At each end of a driverless carrier, a safety laser scanner watches for people. Its beam must run parallel to the ground, so the mount has to correct for floor plate and scanner tolerances. Datum: the scanner's centre line, heights from the floor plate.

- Scanner: 60 mm square body, 260 g, underside 19 mm up.
- It has two M4 threads in each side, 18 mm ahead of and behind the centre and 29 up.
- Plugs stick out of both sides from 41.5 mm up.
- Floor plate: two M5 threads on the centre line, 20 mm ahead and behind.
- The cover's opening leaves 2 mm all round the scanner; its upper edge is 68 mm up.
- Adjustment: at least 2° each way, in pitch and in roll, with the scanner in place.
- Vibration must not shift the setting.
- 240 a year.

Threads in both sides of the scanner suggest a U-shaped bracket that holds it between two cheeks. I cut it from 3 mm S235 and bend it twice, with a 4 mm inside radius, then zinc plate it.

The cheeks are 62.3 ± 0.3 mm apart inside, which bending can hold, with an M4 washer, 9 mm across and 0.8 thick, between cheek and scanner at each screw. The screws draw the cheeks in on the washers, by at most 0.5 mm each, and friction holds the setting. The cheeks end 38 mm above the floor plate, just below the plugs.

The washers let the scanner roll. Cheeks 60 mm apart would lie flat on it and prevent that: with 19 mm of its height between them, it takes up 60 × cos 2° + 19 × sin 2° = 60.6 mm at 2°. On the washers it takes up 61.6 × cos 2° + 9 × sin 2° = 61.9 mm, and has at least 62.

Each M4 screw passes an upright slot, 4.5 wide, that lets it move 2 mm up or down. Pitch and roll of 2° at once move a screw by (34 + 18) × tan 2° = 1.8 mm. They bring a plug down by up to as much, to 39.7 mm, where it could touch a cheek 40 mm high. Pitch or roll alone can go further, up to what the cover's opening leaves: atan(2/39) = 2.9°.

The bracket's floor is 3 mm thick and the scanner hangs 16 mm above it. The two M5 screw heads fit under it with 11 mm to spare, so they don't limit its tilt.

The model, in build123d:

```python
"""Scanner bracket. The four upright slots, and a washer inside the cheek at each, let the scanner pitch and roll by 2 degrees each way at once.

The origin is the carrier's: the scanner's centre is at x = 462, y = 0, and the floor plate's top at z = 50.
"""

from build123d import *

SIDES = (-1, 1)
HANGING = (Align.CENTER, Align.CENTER, Align.MAX)
CLEAR = {3: 3.4, 4: 4.5, 5: 5.5, 6: 6.6, 8: 9, 10: 11}
SCANNER_X = 462
SCANNER_W = 60
SCANNER_Z = 69
BASE_Z = 50
SCANNER_FOOT_SCREWS, SCANNER_SCREWS = [(SCANNER_X + k * 20, 0) for k in SIDES], [(k * 18, 10) for k in SIDES]
SCANNER_CHEEK_Z, SCANNER_SETTING = 88, 2
SCANNER_CHEEK_GAP = 62.3  # room for an M4 washer on each side of the scanner, so that it can roll
BRACKET_T = 3
BRACKET_R = 4


def bored(places, d, depth):
    """Flat-bottomed holes that run against each place's z."""
    with Locations(*places):
        Cylinder(d / 2, depth, align=HANGING, mode=Mode.SUBTRACT)


def rounded_outline(*corners):
    """A sketch through (x, y, corner radius) points."""
    with BuildSketch() as outline:
        Polygon(*[c[:2] for c in corners], align=None)
        for x, y, radius in corners:
            if radius:
                fillet(outline.vertices().sort_by_distance((x, y, 0))[0], radius)
    return outline.sketch


def bent_section(points, t, r):
    """A sheet seen along its bends: t thick to the left of the line through points, with inside radius r."""
    line = [Vector(p) for p in points]
    ways = [(b - a).normalized() for a, b in zip(line, line[1:])]
    normals = [Vector(-w.Y, w.X) for w in ways]
    shifts = [normals[0], *(a + b for a, b in zip(normals, normals[1:])), normals[-1]]
    left = [None, *(a.cross(b).Z > 0 for a, b in zip(ways, ways[1:])), None]
    near = [(p.X, p.Y, 0 if k is None else r + t * k) for p, k in zip(line, left)]
    far = [(p.X + s.X * t, p.Y + s.Y * t, 0 if k is None else r + t * (not k)) for p, s, k in zip(line, shifts, left)]
    return rounded_outline(*near, *far[::-1])


y = SCANNER_CHEEK_GAP / 2 + BRACKET_T
section = bent_section([(-y, SCANNER_CHEEK_Z), (-y, BASE_Z), (y, BASE_Z), (y, SCANNER_CHEEK_Z)], BRACKET_T, BRACKET_R)
with BuildPart() as bracket:
    extrude(Plane.YZ.offset(SCANNER_X) * section, amount=SCANNER_W / 2, both=True)
    bored([(*p, BASE_Z + BRACKET_T) for p in SCANNER_FOOT_SCREWS], CLEAR[5], BRACKET_T)
    with BuildSketch(Plane.XZ):
        with Locations(*[(SCANNER_X + x, SCANNER_Z + z) for x, z in SCANNER_SCREWS]):
            SlotCenterToCenter(2 * SCANNER_SETTING, CLEAR[4], rotation=90)
    extrude(amount=y, both=True, mode=Mode.SUBTRACT)

result = bracket.part
```
